A tricycle's front wheel turns with its cranks in two plain bearings, one at each fork leg. Design the bearing's liner. Datum: the middle of the housing bore.

- Housing: 25 mm bore, 14 mm long. On the wheel side it opens into a recess at least 30 mm across.
- Shaft: 12.7 mm zinc-plated steel rod. It is bent at a 22 mm radius just outside the housing and fixed to the wheel inside, so nothing closed can slide on.
- Heat from a weld may spoil the rod's surface from 7 mm toward the wheel onward.
- The wheel hub's end face, 22.2 mm across with a 14 mm mouth, is 10.5 mm from the datum and must be kept off the housing.
- Load: 500 N at about one turn a second, outdoors.
- Each tricycle takes two liners: 20,000 a year.

Since nothing closed can pass the bend, the liner is two equal half shells, laid on the rod and held together by the housing. Acetal suits slow turning on plated steel in the wet, and at 40,000 halves a year it is injection moulded.

The bore is 13.1 mm and the outside 25.1 mm. Pressing it in closes the bore to about 13.0 mm, which leaves 0.3 mm of running play. It bears over 13 mm: 500 / (12.7 x 13) = 3 MPa. For the last 4 mm toward the wheel the bore flares by 1 mm a side, so it never touches the spoiled surface.

A 29 mm flange, 3 mm thick, takes the hub's side thrust and leaves 0.5 mm of play. A solid wall would be 6 mm thick and would sink as it cooled. The shell is therefore 2.3 mm thick, with three 2.3 mm ribs reaching the housing.

The model, in CadQuery:

```python
"""Crank bush. Half of a bush about y: a shell with ribs. The hub's end bears on its flange."""

import cadquery as cq

HANGER_SEAT, HANGER_SEAT_L = 25, 14
SPLIT_BORE, SPLIT_GRIP, SPLIT_FLANGE_D, SPLIT_WALL, SPLIT_RIB, SPLIT_RIBS = 13.1, 0.1, 29, 3, 2.3, 3  # the bore closes by the grip
SPLIT_RELIEF, SPLIT_RELIEF_L = 1, 4  # the bore widens toward the flange, and so bears only outside the heat of the plug welds

bore, outside, end, pitch = SPLIT_BORE / 2, (HANGER_SEAT + SPLIT_GRIP) / 2, HANGER_SEAT_L / 2, HANGER_SEAT_L / SPLIT_RIBS

# flange and ribs
ribs = (
    cq.Workplane("XY")
    .moveTo(0, -end - SPLIT_WALL / 2)
    .rect(2 * SPLIT_FLANGE_D, SPLIT_WALL)
    .pushPoints([(0, end - SPLIT_RIB / 2 - k * pitch) for k in range(SPLIT_RIBS)])
    .rect(2 * SPLIT_FLANGE_D, SPLIT_RIB)
    .extrude(SPLIT_FLANGE_D, taper=0.6)
)
shell = cq.Workplane("XZ", origin=(0, end - 1, 0)).circle(bore + SPLIT_RIB).extrude(HANGER_SEAT_L)

face = -end - SPLIT_WALL
section = (
    cq.Workplane("XY")
    .polyline([
        (bore, face + SPLIT_RELIEF_L), (bore + SPLIT_RELIEF, face), (SPLIT_FLANGE_D / 2, face), (SPLIT_FLANGE_D / 2, 1 - end),
        (outside, 1 - end), (outside, end - 0.8), (outside - 0.8, end), (bore, end),
    ])
    .close()
    .revolve(180, (0, 0, 0), (0, -1, 0))
)

result = ribs.union(shell).intersect(section)
```
